On the outlet of a honey tank, a flat plate swings aside to let honey run and is clamped shut by hand. The part wanted here carries that plate and seals against it. From the centre of the sealing face, an M8 pivot bolt stands 49 mm to the left and an M8 clamping bolt 49 mm to the right; both enter from behind and project 21 mm in front. The plate covers a disc of 42 mm radius with an ear of 14 mm radius round each bolt. Behind, the part is welded to a pipe 48.3 mm outside with a 2.6 mm wall, which ends 3 mm short of the sealing face. Honey presses with 0.11 bar. Everything is washed hot, and the seal must come out by hand. Make 200 a year.

Honey pushes the plate off with only about 30 N, so sealing depends on an even squeeze. A silicone O-ring, 55 × 3.5, sits in a face groove of 56 mm inside diameter, 4.6 wide and 2.8 deep. It is squeezed by 0.7 / 3.5 = 20%. The 1 mm stretch keeps it in place when the plate swings away, yet it can be picked out for washing.

The body is 304, 9 mm thick, which gives the M8 threads more than one diameter of engagement. Its outline matches the plate's, so no ledge collects honey. The blank is laser-cut, then faced, grooved and tapped in one set-up, which keeps groove and face parallel.

The 48.8 mm bore slips over every pipe within the usual tolerance of ±0.75%, which lets the outside reach 48.66 mm; a bore of 48.4 mm would suit a pipe of exactly 48.3 mm, but be 0.26 mm too small for the largest. The smallest pipe, 47.94 mm, has a gap of 0.43 mm all round, which the weld closes. With the pipe ending 3 mm short, the inner weld lies below the sealing face. The threads start 20.6 mm from the bore, away from the weld's heat.

CAD program (OpenSCAD, mm):

```openscad
// Gate flange.

$fn = 96;

GATE_R = 42;
EAR_X = 49;
EAR_R = 14;
FLANGE_T = 9;
OUTLET_HOLE = 48.8;  // the 48.3 pipe may measure up to 48.66
O_BORE = 56;
GROOVE_W = 4.6;
GROOVE_H = 2.8;
eps = 0.01;

// A disc with two ears, joined by tangents.
module gate_outline() {
    hull() {
        circle(r = GATE_R);
        for (x = [-EAR_X, EAR_X])
            translate([x, 0]) circle(r = EAR_R);
    }
}

module flange() {
    difference() {
        translate([0, 0, -FLANGE_T])
            linear_extrude(FLANGE_T)
                difference() {
                    gate_outline();
                    circle(d = OUTLET_HOLE);
                    for (x = [-EAR_X, EAR_X])
                        translate([x, 0]) circle(d = 8);  // M8
                }

        translate([0, 0, -GROOVE_H])
            linear_extrude(GROOVE_H + eps)
                difference() {
                    circle(r = O_BORE / 2 + GROOVE_W);
                    circle(r = O_BORE / 2);
                }
    }
}

flange();
```
